- Purpose: works a wire clamp in a circuit breaker. It turns without travelling and moves a threaded cage along itself.
- Datum: front face of a fixed copper plate, on which the tip bears.
- Cage: M5 x 0.8 thread, occupying 0.15 to 4.2 mm from the datum when open and 8.0 to 12.05 mm when shut. A shutter on the cage then reaches 12.8 mm.
- Case: a wall starts at 14.75 mm, with a 7.3 mm hole for the screwdriver. It must hold the screw back while the clamp is opened. The outer surface is at 18.8 mm.
- Room round the axis behind that wall: 4.2 mm radius, up to a rivet boss.
- Touch: the screw is live, and a 12 mm test finger must not reach it through the hole.
- Tools: PZ2 or flat blade.
- Load: 2.5 Nm, which makes 2.5 / (0.2 x 0.005) = 2,500 N of thrust on the tip.
- Dry cabinets; 3,000,000 a year.

This screw pushes with its tip and is held back by its head, so both ends differ from a common M5.

**Head.** An 8 mm flange can't pass the 7.3 mm hole, so on loosening the cage moves and the screw stays. The flange is 1.6 mm thick and sits 13 mm from the tip: 0.2 mm clear of the shutter and 0.15 mm from the wall. A 7 mm crown stands in the hole and keeps the head in line with the driver. Its top lies 3 mm below the surface to keep it from the finger; this is to be tested.

**Drive.** A cross 2 mm deep takes a PZ2 bit, and a slot 1.1 mm wide takes a blade.

**Tip.** It is flat, 4.2 mm across, and presses the copper with 2,500 / 13.9 = 180 MPa. A point would dig in.

**Material.** On the 4.0 mm thread core, 2.5 Nm gives 2,500 / 12.7 = 197 MPa of shear. Boron steel is cold headed, thread rolled, then hardened so that the cross keeps its edges. Zinc prevents rust. The thread is 12.2 mm long, enough for the shut cage.

CAD program (CadQuery, mm):

```python
"""Terminal screw."""

import cadquery as cq

CROWN_D = 7
CROSS, CROSS_W, CROSS_DEPTH, SLOT_DEPTH, FLUTE = 4.4, 1.1, 2, 1, 1.5
SCREW_D = 5
SHANK = 13
FLANGE_D = 8
FLANGE_H = 1.6
HEAD_H = 2.8


def screw_profile(diameter=SCREW_D):
    top = SHANK + HEAD_H
    return [(0, 0), (diameter / 2 - 0.4, 0), (diameter / 2, 0.5), (diameter / 2, SHANK), (FLANGE_D / 2, SHANK),
            (FLANGE_D / 2, SHANK + FLANGE_H), (CROWN_D / 2, SHANK + FLANGE_H), (CROWN_D / 2, top - 0.4), (CROWN_D / 2 - 0.4, top),
            (1.5, top), (0.7, top - CROSS_DEPTH), (0, top - CROSS_DEPTH)]


def cross_outline():
    """A recess for a PZ2 bit: four wings with a fine flute between each two; the header's punch has straight walls"""
    arm, half = CROSS / 2, CROSS_W / 2
    quarter = [(arm, -half), (arm, half), (half + 0.4, half), (FLUTE, FLUTE), (half, half + 0.4)]
    return [(x * c - y * s, x * s + y * c) for c, s in ((1, 0), (0, 1), (-1, 0), (0, -1)) for x, y in quarter]


top = SHANK + HEAD_H
screw = cq.Workplane("XZ").polyline(screw_profile()).close().revolve(360, (0, 0), (0, 1))
cross = cq.Workplane("XY").workplane(offset=top).polyline(cross_outline()).close().extrude(-CROSS_DEPTH)
slot = cq.Workplane("XY").workplane(offset=top).rect(FLANGE_D, CROSS_W).extrude(-SLOT_DEPTH)

result = screw.cut(cross).cut(slot)
```
